This cover keeps brake dust away from a 220 V rectifier board and carries that board. Distances run rearward from the shield's back face.

- Magnet: 52 mm across, to 17. Armature and disc behind it end at 24.5, a 20 mm hub at 31.5. All but the magnet's body turns or moves.
- The cover must come off over a 20 mm ring on the shaft.
- Shield threads for cover and board: M3, radius 29.2, at 75 and 255°.
- Board: 57 mm disc, 1.6 thick, 24.5 mm hole, 7.4 mm ears at those two threads, 7 mm notches at the tie screws, connectors 6.4 high facing rearward.
- End plate: inner face at 40, with a 24.5 mm centre hole. Two M3 tie screws at radius 28, 15 and 150°, need leading from its 6.4 mm sockets, which stand 2.5 proud of the inner face, to the shield.
- Housing tube: 66.5 mm bore. Its grommet, 13.5 mm across, at -62.5° and 10.5, should set the tube's angle.

90 °C; 20,000 a year.

One moulding can be dust shield, board carrier and screw guide together. Mains parts sit on it, so I use flame-retardant glass-filled PBT.

The cup has 1.5 mm walls and a floor 0.8 mm behind the disc. Its rim laps 2.5 mm over the magnet. The mould parts at that rim and the walls taper 0.6° from there, so it needs no slides.

Two posts, 6.4 mm across, run from the shield to feet 2 mm proud of the floor. One screw through each clamps board and cover together. Ribs 1.1 mm thick stiffen the floor above the board.

Channels and tubes lead the tie screws. The tubes enter the end plate's sockets by 2 mm and so set its angle. A central collar of 21 mm bore clears hub and ring, and reaches 1.5 mm into the end plate's hole, which keeps dust off the board. Two ribs straddle the grommet with 0.25 mm a side. They catch it by less than half a millimetre, so they guide the tube in assembly but won't resist a hard twist.

The part in CadQuery (millimetres):

```python
"""Brake cover. The outside of its floor is z = 0, 26.75 behind the shield's back face, and z runs toward the shield; the mould parts at the rim of the cup, and all tapers from there."""

import cadquery as cq
from math import cos, hypot, radians, sin, tan

CAP_HIGH = 12
PLATE_HIGH = 7
BARREL_LONG = 43
LIP_HIGH = 3.5
BOSS_DRAFT = 2
ROOT = 0.8
Z_PLATE = CAP_HIGH + PLATE_HIGH
Z_LIP = Z_PLATE + BARREL_LONG
Z_CASE = Z_LIP + LIP_HIGH
BARREL_HOLE_ANGLE = -62.5
BARREL_GROMMET = (13.5, 8.5, 1.2)
M3_CLEAR = 3.4
SHIELD_DEEP = 9
TIE_R = 28
TIE_ANGLES = (15, 150)  # not opposite each other, so that the end plate fits one way
PLATE_WEB = 2.5
RECESS_DEEP = 2
YOKE_D = 52
YOKE_HIGH = 17
BRAKE_GAP = 0.15
ARMATURE_THICK = 2.8
LINING_THICK = 2
DISC_THICK = 2.5
Z_YOKE = Z_CASE - SHIELD_DEEP
Z_POLE = Z_YOKE - YOKE_HIGH
Z_ARMATURE = Z_POLE - BRAKE_GAP - ARMATURE_THICK
Z_DISC = Z_ARMATURE - LINING_THICK
COVER_WALL, COVER_PLAY, COVER_LAP, COVER_CLEAR, COVER_DRAFT, COVER_BLEND = 1.5, 0.2, 2.5, 0.8, 0.6, 0.5
COLLAR_BORE, COLLAR_WALL, COLLAR_IN = 21, 1.3, 1.5  # it passes over the ring on the shaft, and enters the end plate
POST_D, GUIDE_BORE, GUIDE_SHORT = 6.4, 3.5, 0.5
COVER_SCREW_R = 29.2
COVER_SCREW_ANGLES = (75, 255)
FORK_PLAY, FORK_R, FORK_HIGH = 0.5, 31.8, 5  # two ribs clock the barrel by its grommet
COVER_RIB, COVER_RIB_ANGLES = 1.1, (*TIE_ANGLES, *COVER_SCREW_ANGLES, 215, 340)
Z_COVER = Z_DISC - DISC_THICK - COVER_CLEAR - COVER_WALL
Z_PLATE_WEB = CAP_HIGH + RECESS_DEEP + PLATE_WEB
COVER_RIM, COVER_TOP, COLLAR_LONG = Z_POLE + COVER_LAP - Z_COVER, Z_YOKE - Z_COVER, Z_COVER - Z_PLATE_WEB + COLLAR_IN
BOARD_OFF = 2


def polar(radius, angle, z=0):
    return (radius * cos(radians(angle)), radius * sin(radians(angle)), z)


def around(radius, angles):
    return [cq.Location(polar(radius, a), (0, 0, 1), a) for a in angles]


def lean(height, draft):
    return height * tan(radians(draft))


def outline(points):
    """A closed sketch; a third number rounds that corner."""
    sketch = cq.Sketch().polygon([p[:2] for p in points + points[:1]])
    for x, y, radius in (p for p in points if len(p) == 3):
        sketch = sketch.reset().vertices(cq.selectors.NearestToPointSelector((x, y, 0))).fillet(radius)
    return sketch.reset()


def flank(wide, high):
    """Half the section of a rib or boss that stands on z = 0, with its draft and its rounded root."""
    foot = wide / 2 + lean(high, BOSS_DRAFT)
    return [(foot + ROOT + 0.1, -1), (foot + ROOT + 0.1, 0), (foot, 0, ROOT), (wide / 2, high)]


def rib(long, wide, high):
    side = flank(wide, high)
    section = outline(side + [(-p[0], *p[1:]) for p in reversed(side)])
    return cq.Workplane("YZ").placeSketch(section).extrude(long / 2, both=True)


def guide_section(wide, inset=0):
    """Round about a tie screw, and straight on toward the motor's axis."""
    return cq.Sketch().push(around(TIE_R - wide / 2, TIE_ANGLES)).slot(wide, wide - 2 * inset).reset()


def fork_section(inset=0):
    """Fork for the barrel's grommet"""
    middle = around(FORK_R - 4, [BARREL_HOLE_ANGLE])[0]
    apart = BARREL_GROMMET[0] + FORK_PLAY + COVER_WALL
    return (
        cq.Sketch()
        .push([middle * cq.Location((0, y, 0)) for y in (-apart / 2, apart / 2)])
        .rect(8 - 2 * inset, COVER_WALL - 2 * inset)
        .reset()
        .vertices()
        .fillet(0.5 - inset)
        .reset()
    )


rim, top, end = COVER_RIM, COVER_TOP, -COLLAR_LONG
inside = lambda z: YOKE_D / 2 + COVER_PLAY + lean(z - rim, COVER_DRAFT)
bore = lambda z: COLLAR_BORE / 2 + lean(z - end, COVER_DRAFT)
tube_long = Z_COVER - Z_PLATE_WEB - GUIDE_SHORT
screws = [polar(COVER_SCREW_R, a) for a in COVER_SCREW_ANGLES]
ties = [polar(TIE_R, a) for a in TIE_ANGLES]


def cup_outline(z):
    """The cup's outline at a height, drawn in from the rim by the draft."""
    inset = lean(rim - z, COVER_DRAFT)
    skin = inside(rim) + COVER_WALL - inset
    plane = cq.Workplane("XY", origin=(0, 0, z - 1))
    face = (
        plane.circle(skin).extrude(1)
        .union(plane.pushPoints(screws).circle(POST_D / 2 - inset).extrude(1))
        .union(plane.placeSketch(fork_section(inset)).extrude(1))
        .union(plane.placeSketch(guide_section(POST_D, inset)).extrude(1))
        .faces(">Z").val()
    )
    corners = [v for v in face.Vertices() if abs(hypot(v.X, v.Y) - skin) < 0.01 and abs(v.Y) > 0.01]
    return face.fillet2D(COVER_BLEND + inset, corners).outerWire()


# The cup, into which posts, fork and the channels of the tie screws blend
cover = cq.Workplane(obj=cq.Solid.makeLoft([cup_outline(0), cup_outline(rim)], True))

# Posts for its own screws, from the board to the shield; fork and channels
parting = cq.Workplane("XY", origin=(0, 0, rim))
cover = (
    cover
    .union(parting.pushPoints(screws).circle(POST_D / 2).extrude(top - rim, taper=COVER_DRAFT))
    .union(parting.placeSketch(fork_section()).extrude(FORK_HIGH, taper=COVER_DRAFT))
    .union(parting.placeSketch(guide_section(POST_D)).extrude(top - rim - GUIDE_SHORT, taper=COVER_DRAFT))
)

# Collar, feet for the board, and tubes that lead the tie screws on from the end plate
collar = outline([
    (0, end),
    (bore(end) + COLLAR_WALL - 0.4, end),
    (bore(end) + COLLAR_WALL, end + 0.4),
    (bore(0) + COLLAR_WALL, 0, COVER_BLEND),
    (bore(0) + COLLAR_WALL + 1, 0),
    (bore(0) + COLLAR_WALL + 1, 1),
    (0, 1),
])
cover = cover.union(cq.Workplane("XZ").placeSketch(collar).revolve(360, (0, 0, 0), (0, 1, 0)))
for points, long in ((screws, BOARD_OFF), (ties, tube_long)):
    foot = cq.Workplane("XY").pushPoints(points).circle(POST_D / 2 - lean(rim, COVER_DRAFT) - 0.05)
    cover = cover.union(foot.extrude(-long, taper=COVER_DRAFT))

# Ribs above the board
web = rib((YOKE_D - COLLAR_BORE) / 2 + 1, COVER_RIB, BOARD_OFF).rotate((0, 0, 0), (1, 0, 0), 180)
for place in around((COLLAR_BORE + YOKE_D) / 4 + 0.5, COVER_RIB_ANGLES):
    cover = cover.union(cq.Workplane(obj=web.val().moved(place)))

# Room for yoke, disc and hub
room = outline([
    (0, end),
    (bore(end), end),
    (bore(COVER_WALL), COVER_WALL, 0.8),
    (inside(COVER_WALL), COVER_WALL, 0.6),
    (inside(top), top),
    (0, top),
])
cover = cover.cut(cq.Workplane("XZ").placeSketch(room).revolve(360, (0, 0, 0), (0, 1, 0)))

# Ways for the screws
floor = cq.Workplane("XY", origin=(0, 0, COVER_WALL))
cover = (
    cover
    .cut(floor.placeSketch(guide_section(GUIDE_BORE)).extrude(top, taper=-COVER_DRAFT))
    .cut(floor.pushPoints(ties).circle(M3_CLEAR / 2).extrude(-COVER_WALL - tube_long, taper=-1))
)
for amount in (top - rim, -rim - BOARD_OFF):
    cover = cover.cut(parting.pushPoints(screws).circle(M3_CLEAR / 2).extrude(amount, taper=-COVER_DRAFT))

result = cover
```
